- The three-legged part of a transformer core: it leads the flux through a winding and back on both sides.
- Flux: 0.91 V per turn at 50 Hz, continuous, at 1.4 T or less.
- Winding former: slides over the middle leg from above. Bore 50.4 x 66.4 mm, length 74.6 mm, cheeks 98 mm wide, with a 0.5 mm insulating sheet on either side. It must keep a little end play.
- Closing yoke: lies across the three leg ends, 150 mm wide, 66 mm deep and 25 mm high. It is joined on the outer faces, away from the winding.
- Foot: flat seat, 141 x 67 mm, under the core.
- Yearly need: 6,000.

The former's bore leaves room for a leg of 50 x 66 mm. With 95% iron in the stack, flux density is 0.91 / (4.44 x 50 x 0.00330 x 0.95) = 1.31 T, inside the limit.

Half the flux returns on each side, so the outer legs and the bottom yoke are 25 mm wide. The windows are 25 x 75 mm. That gives the former 0.4 mm of end play, and 1 mm in all across its cheeks and sheets.

These proportions waste little steel. Two E sheets stamped tip to tip drop two pieces of 25 x 150 mm from their windows, the closing yoke's length and height.

I use about 125 sheets of 0.5 mm M400-50A to keep eddy currents down, interlocked in the die so that the stack handles as one piece. The outer corners are cut by 1.5 mm; at the top they form half of a weld groove with the yoke. Two 8 mm holes in the lower corners stay empty.

CAD program (build123d, mm):

```python
"""E stack."""

from build123d import *

LEG = 25
STACK = 66
CORE_W, TONGUE_W, WINDOW_H, E_H = 6 * LEG, 2 * LEG, 3 * LEG, 4 * LEG
CORE_HOLE_D, WELD_NOTCH = 8, 1.5
FROM_BELOW = (Align.CENTER, Align.MIN)

with BuildPart() as stack:
    with BuildSketch(Plane.XZ) as sheet:
        Rectangle(CORE_W, E_H, align=FROM_BELOW)
        chamfer(sheet.vertices(), WELD_NOTCH)
        with Locations((0, LEG)), GridLocations(TONGUE_W + LEG, 0, 2, 1):
            Rectangle(LEG, WINDOW_H, align=FROM_BELOW, mode=Mode.SUBTRACT)
        with Locations((0, LEG / 2)), GridLocations(CORE_W - LEG, 0, 2, 1):
            Circle(CORE_HOLE_D / 2, mode=Mode.SUBTRACT)
    extrude(amount=STACK / 2, both=True)

result = stack.part
```
